Fingernails and a turning knob soon wear the varnish off a cabinet door. We want a decorative plate under the knob to take that wear, in a traditional style.

- The knob's base is 14 mm across. It is held by an M4 screw that comes through the door from behind and clamps the plate as well.
- The door's upright has a flat face 33 mm wide. The screw is 19 mm from the flat's outer side and 14 mm from its inner side.
- Above and below there is at least 150 mm free.
- The plate gets touched daily and should match aged brass hinges.
- Eight go on each cabinet, 2,400 a year.

The flat leaves 14 mm on the nearer side of the screw, so the plate stays within about 11 mm to each side. It makes its show in length instead: about 124 mm, drawn out to a point at each end.

The outline is 18 mm wide at the knob, which leaves a 2 mm border round the 14 mm base. It swells to about 22 mm above and below, where fingers land, then narrows to a 12 mm neck before the tips. The points have a 1 mm radius so that they don't snag a cloth.

It is 1.2 mm brass sheet, laser-cut, since 2,400 a year in one flat outline needs no press tool. Tumbling takes off the burr, and an antique coat matches the hinges. One 4.5 mm hole clears the screw. Only the clamping stops the plate turning, so the screw must be tight.

The model, in CadQuery:

```python
"""Backplate."""

import cadquery as cq

BACKPLATE_T = 1.2
KNOB_HOLE = 4.5
BACKPLATE = [(9, 0, 8), (11.5, 26, 30), (6, 47, 8), (6.5, 53, 4), (0, 63, 1)]  # one quarter


def both_halves(points):
    return [*points, *((-x, *rest) for x, *rest in reversed(points) if x)]


half = both_halves(BACKPLATE)[:-1]
outline = half + [(-x, -y, r) for x, y, r in half]

plate = cq.Workplane("XY").polyline([(x, y) for x, y, r in outline]).close().extrude(BACKPLATE_T)
for x, y, r in outline:
    corner = cq.selectors.NearestToPointSelector((x, y, BACKPLATE_T / 2))
    plate = plate.edges(corner).fillet(r)

result = plate.faces(">Z").workplane(origin=(0, 0, 0)).hole(KNOB_HOLE)
```
